Serving tray for a robot waiter, fixed at hand height, 300 a year.

Datum: the tray's centre, on its underside; x sideways, y toward the robot, mm.
- It rests on two steel flanges, one each side, from x 122 outward and from y −82 to 167.
- M4 threads below: (±153, 108) and (±187, −69).
- Room: the robot's waist begins at y 178; sideways, no more than 480 overall.
- It carries 5 kg of dishes: a 250 mm plate with a glass beside it.
- Plates must not slide off when the robot brakes, and a spilled half litre should stay on the tray.
- Guests and staff grip its edge. It is wiped many times a day with mild cleaner.

Between the flanges the floor is unsupported for 244 mm. A flat 3 mm ABS sheet 300 mm wide would sag 6 to 10 mm there under 5 kg, depending on how the load is spread. Turning the edge up into a 22 mm rim stiffens it, and the same rim stops plates and holds spills: half a litre stands little more than 4 mm deep in 19.

So I form it from ABS sheet to 3 mm and rout the outline and holes. The walls lean out 32 degrees and have a generous root radius. That forms easily, lets the tray leave its tool and wipes clean.

The outline is 450 × 340 with 50 mm corners, which leaves a flat floor of about 399 × 289 for the plate and glass. An 8 mm lip round the top gives fingers a hold. Left as routed, its 3 mm edge would be square and harsh above and below, so both corners are rounded to 1 mm. Four 4.5 mm holes lie near the sides, clear of a plate in the middle. Under bare screw heads a spill left standing would weep through, and half a litre must stay on the tray. So each head gets a stainless sealing washer faced with neoprene, 10 mm across and 2 mm thick, rubber side down; a plain rubber one would twist and squeeze out under the turning head. The screws are tightened until the rubber just swells at its rim. Floor and washer take up 5 mm, so M4 × 10 screws at the back and M4 × 12 in front reach 5 and 7 mm below the tray.

The model, in build123d:

```python
"""Top tray."""

import math
from build123d import *

SIDES = (1, -1)  # left, right
UP = (Align.CENTER, Align.CENTER, Align.MIN)
CLEAR = {3: 3.4, 4: 4.5, 5: 5.5, 6: 6.6, 8: 9}  # clearance holes, ISO 273 medium
ARM_X = 187
TRAY_L, TRAY_W, TRAY_H, TRAY_R, TRAY_T, TRAY_RIM, TRAY_FLARE = 450, 340, 22, 50, 3, 8, 32
TRAY_EDGE = 1  # rounds the routed outline above and below, where hands grip it
TRAYS = {"top": (-237, 933, ((153, -129), (ARM_X, -306))), "middle": (-269, 780, ((195, -190), (195, -294))), "bottom": (-309, 634, ((195, -205), (195, -370)))}


def both(points):
    return [(side * x, y) for x, y in points for side in SIDES]


def tray_dish(inset):
    """What lies above the underside of the tray's skin (inset 0) or above its top face (inset TRAY_T), up to well above its rim."""
    flare, root, lip = math.radians(TRAY_FLARE), 10, 3
    rim = TRAY_H - TRAY_T + inset
    less = TRAY_RIM + (TRAY_H - TRAY_T) * math.tan(flare) + inset * math.tan(math.pi / 4 - flare / 2)
    with BuildPart() as dish:
        with BuildSketch(Plane.XY.offset(inset)):
            RectangleRounded(TRAY_L - 2 * less, TRAY_W - 2 * less, TRAY_R - less)
        extrude(amount=rim - inset, taper=-TRAY_FLARE)
        fillet(dish.faces().sort_by(Axis.Z)[0].edges(), root - inset)
        with Locations((0, 0, rim)):
            Box(TRAY_L + 60, TRAY_W + 60, 20, align=UP)
        under = dish.faces().filter_by(Plane.XY).filter_by_position(Axis.Z, rim - 0.1, rim + 0.1)[0]
        fillet(under.inner_wires()[0].edges(), lip + inset)
    return dish.part


level = "top"

y, _, screws = TRAYS[level]
under, over = tray_dish(0), tray_dish(TRAY_T)
with BuildPart() as dish:
    with BuildSketch():
        RectangleRounded(TRAY_L, TRAY_W, TRAY_R)
    extrude(amount=TRAY_H + 1)
    add(under, mode=Mode.INTERSECT)
    add(over, mode=Mode.SUBTRACT)
    lip_faces = dish.faces().filter_by(Plane.XY).sort_by(Axis.Z)[-2:]  # the lip's underside and top
    fillet([edge for face in lip_faces for edge in face.outer_wire().edges()], TRAY_EDGE)
    with Locations(*both((sx, sy - y) for sx, sy in screws)):  # each screw's head sits on a sealing washer
        Cylinder(CLEAR[4] / 2, 4 * TRAY_T, mode=Mode.SUBTRACT)

result = dish.part
```
